Shafts and gears up to 181 kg stand between two points while a machine measures their teeth. This is the upper point, which turns with the work in a sprung quill. Distances are from the quill's lower end.

- Work: 60° centre holes. The point's theoretical tip lies 70 mm below the quill.
- Bearings in the quill: two, bore 12 mm, width 6 mm, from 2 to 8 and from 44 to 50 mm up. Their inner rings are 17.1 mm outside. A 15 mm washer with an M5 screw draws the rings together from above.
- The quill slides 18 mm in a sleeve with a 27 mm opening. The sleeve's lower face lies between 6 and 24 mm below the quill.
- Load: 95 to 195 N along the axis from the spring, and 1700 N if the tailstock's drive stalls against the work.
- Runout counts: the machine repeats within 1 µm.
- 40 a year.

Runout at the cone goes straight into the measurement, so cone and shank are ground after hardening. The centre is turned and tapped soft from O1 tool steel and hardened at the point, where one shaft after another is pressed on.

The 60° cone grows to 40 mm across, for large centre holes. Above it a 26 mm neck passes the sleeve's opening with 0.5 mm all round. The head begins 33 mm below the quill, so at the top of the stroke it still stays 9 mm away from the sleeve.

A 16 mm collar bears on the lower inner ring and stays clear of the outer one. On its 88 mm² a stalled drive gives 1700 / 88 = 19 N/mm². A groove beside the collar lets the grinding wheel run out, so the ring seats flat.

The 12 mm shank ends at 49.5 mm, 0.5 mm short of the upper ring's face. The washer therefore presses on the ring and not on the shank.

CAD program (CadQuery, mm):

```python
"""Upper centre."""

import math
import cadquery as cq

HARD_R = 0.5
RELIEF_W, RELIEF_FLOOR, RELIEF_DEPTH = 2.5, 1, 0.6  # the wheel's run-out at a ground seat
CENTRE_ANGLE = 60
QUILL_STROKE = 18
TAIL_NOSE = 22
UPPER_TIP, UPPER_D, UPPER_NECK_D, UPPER_NECK_L = 92, 40, 26, 18
QUILL_SET = QUILL_STROKE / 2  # the work holds the quill this far off its shoulder
QUILL_FLANGE_T = 15
QUILL_DROP = 31
QUILL_SHOULDERS = (8, 44)
QUILL_BEARING_BORE = 12
QUILL_BEARING_B = 6
RETAINER_D, RETAINER_LENGTH, RETAINER_GRIP = 5, 12, 1.2  # set with threadlocker


def thread_depth(d, length, grip):
    return math.ceil(length - grip + d / 4)


def cone_height(d):
    return round(d / 2 / math.tan(math.radians(CENTRE_ANGLE / 2)), 2)


CENTRE_SHANK = QUILL_BEARING_BORE

tip, head = (QUILL_DROP - QUILL_SET - below for below in (UPPER_TIP, TAIL_NOSE + QUILL_FLANGE_T + UPPER_NECK_L))
end = QUILL_SHOULDERS[1] + QUILL_BEARING_B - 0.5
seat = QUILL_SHOULDERS[0] - QUILL_BEARING_B
root = CENTRE_SHANK - 2 * RELIEF_DEPTH

centre = (
    cq.Workplane("XZ")
    .moveTo(0, tip + cone_height(1))
    .lineTo(1 / 2, tip + cone_height(1))
    .lineTo(UPPER_D / 2, tip + cone_height(UPPER_D))
    .lineTo(UPPER_D / 2, head)
    .lineTo(UPPER_NECK_D / 2 + 2, head)
    .tangentArcPoint((UPPER_NECK_D / 2, head + 2), relative=False)
    .lineTo(UPPER_NECK_D / 2, -1)
    .lineTo(16 / 2 + 1.5, -1)
    .tangentArcPoint((16 / 2, -1 + 1.5), relative=False)
    .lineTo(16 / 2, seat)
    # The groove between the shank's seat and its shoulder
    .lineTo(root / 2, seat)
    .lineTo(root / 2, seat + RELIEF_FLOOR)
    .lineTo(CENTRE_SHANK / 2, seat + RELIEF_W)
    .lineTo(CENTRE_SHANK / 2, end - 0.5)
    .lineTo((CENTRE_SHANK - 1) / 2, end)
    .lineTo(0, end)
    .close()
    .revolve(360, (0, 0), (0, 1))
)
centre = (
    centre.edges("%CIRCLE")
    .filter(lambda e: abs(e.radius() - root / 2) < 0.001)
    .fillet(HARD_R)
)

# Tapped hole for the retaining screw, measured from the bearing's outer face
tapped_hole = (
    cq.Workplane("XY", origin=(0, 0, QUILL_SHOULDERS[1] + QUILL_BEARING_B))
    .circle(RETAINER_D / 2)
    .extrude(-thread_depth(RETAINER_D, RETAINER_LENGTH, RETAINER_GRIP))
)

result = centre.cut(tapped_hole)
```
